A return-oil filter hangs in the open stern of a subsea vehicle and needs a mount, six a year. Taking the underside of the foam above as datum, the mount is carried by the upright end face of an aluminium stub, 50 mm wide and reaching from 10 to 50 mm below the foam; the filter's back lies in the same plane, on the same side as the stub, with two M8 threads 56 mm apart on a level line 165 mm down. The filter's head is 110 mm square, and with oil and hoses it weighs about 10 kg, centred 60 mm from that plane, so allow 300 N at 3 g in sea water.

Stub and filter share one plane, so a flat plate does the job without a fold: 12 mm 6061-T6, laser-cut and welded to the stub's end.

It is 110 mm wide, like the filter's head, and 213 mm tall. The top stops 2 mm short of the foam, and the bottom reaches 50 mm below the screws to back the head.

The filter's weight hangs 60 + 6 = 66 mm from the plate's middle, and bends the plate below the stub by 300 × 0.066 = 19.8 N m. The stub holds only 50 mm of the width: over 50 × 12² / 6 = 1,200 mm³ that is 16.5 MPa, well under the 80 MPa or so at which 6061 yields beside a weld.

Two 9 mm holes take M8 screws from the free side, so the filter comes off without disturbing the weld. The corners are rounded to 10 mm and the edges tumbled, because hands work here when the bowl is changed.

The model, in CadQuery:

```python
"""Filter plate. y is the height above the vehicle's foot, with the foam's underside at y = FOAM_FLOOR = 1405; the face at z = 0 meets the stub and the filter."""

import cadquery as cq

SIDES = (-1, 1)
CLEAR = {3: 3.4, 4: 4.5, 5: 5.5, 6: 6.6, 8: 9, 10: 11, 12: 13.5, 16: 17.5, 20: 22}
BEAM = (60, 60, 10)  # w, h, wall
ROOF = 1345
FOAM_FLOOR = ROOF + BEAM[1]
PLATE_T = 12
FILTER_SCREWS = 56
RETURN_FILTER_Z = 1240


def make_filter_plate():
    xs, ys = (-55, 55), (RETURN_FILTER_Z - 50, FOAM_FLOOR - 2)
    return (
        cq.Workplane("XY")
        .center(sum(xs) / 2, sum(ys) / 2)
        .rect(xs[1] - xs[0], ys[1] - ys[0])
        .extrude(PLATE_T)
        .edges("|Z")
        .fillet(10)
        .cut(
            cq.Workplane("XY")
            .pushPoints([(s * FILTER_SCREWS / 2, RETURN_FILTER_Z) for s in SIDES])
            .circle(CLEAR[8] / 2)
            .extrude(PLATE_T)
        )
    )


result = make_filter_plate()
```
